- Closes the lower end of a knife head's neck and keeps a plastic bush in place through an O-ring.
- Datum: the end face of the neck, heights up. The neck is threaded M30 x 1 from 0 to 8.
- The bush has a 28 mm rim whose underside is at +8.3, and a 21.8 mm nose with a 30 degree cone that ends at −0.2.
- O-ring: 16 mm bore, 5 mm cord, centred at −1.25 and pressed down with about 100 N. It must also grip a 16 mm sleeve that users push up from below.
- A 14 mm shaft slides through the middle.
- The neck is put into a 43 mm holder from above with this part fitted, so it has to pass.
- It's exposed to hands, dust and workshop air, and comes off when the bush is changed. We need 300 a year.

It is handled and exposed, so I use stainless 303, which turns freely and needs only passivating. Thread, bore and O-ring seat are turned, then the spanner flats are milled.

The head is a 34 mm hexagon, 5 thick, with its corners turned to 38 mm, so it passes the 43 mm holder with 2.5 mm all round. It seats on the neck's end face, so the O-ring's squeeze depends on lengths and not on how hard someone tightens it.

The thread ends at +8, which leaves 0.3 mm to the bush's rim. A 2 mm undercut lets the head seat fully.

Inside, a 25.8 mm seat holds the O-ring's outside, which is 26 mm when free, and so pushes it inwards on the sleeve. A lip 1.3 mm thick carries the ring. Its 22 mm bore leaves 3 mm round the sleeve, with a chamfered mouth.

The part in CadQuery (millimetres):

```python
"""Retainer. Its lip carries the O-ring, and through that the lower bush. Origin: the face that seats on the neck."""

import math

import cadquery as cq

LEAD_IN = 0.3
THREAD_D = 30
THREAD_PITCH = 1
THREAD_L = 8
RETAINER_AF, RETAINER_D, RETAINER_H, RETAINER_EDGE = 34, 38, 5, 0.5
RETAINER_BORE, RETAINER_MOUTH = 22, 0.8
UNDERCUT_D, UNDERCUT_W = 28.4, 2
ORING_SEAT_D, ORING_LIP = 25.8, 1.3


def turned(points):
    """Revolves an outline of (radius, z) about Z."""
    return cq.Workplane("XZ").polyline(points).close().revolve(360, (0, 0, 0), (0, 1, 0))


inside, head, thread, undercut, seat = RETAINER_BORE / 2, RETAINER_D / 2, THREAD_D / 2, UNDERCUT_D / 2, ORING_SEAT_D / 2
low, lip, tip = -RETAINER_H, ORING_LIP - RETAINER_H, 0.7 * THREAD_PITCH
retainer = turned([(inside + RETAINER_MOUTH, low), (head - RETAINER_EDGE, low), (head, low + RETAINER_EDGE), (head, 0), (undercut, 0), (undercut, UNDERCUT_W),
                   (thread, UNDERCUT_W), (thread, THREAD_L - tip), (thread - tip, THREAD_L), (seat + LEAD_IN, THREAD_L), (seat, THREAD_L - LEAD_IN),
                   (seat, lip), (inside, lip), (inside, low + RETAINER_MOUTH)])
spanner = cq.Workplane("XY").polygon(6, RETAINER_AF / math.cos(math.pi / 6)).extrude(THREAD_L, both=True)  # 34 mm spanner

result = retainer.intersect(spanner)
```
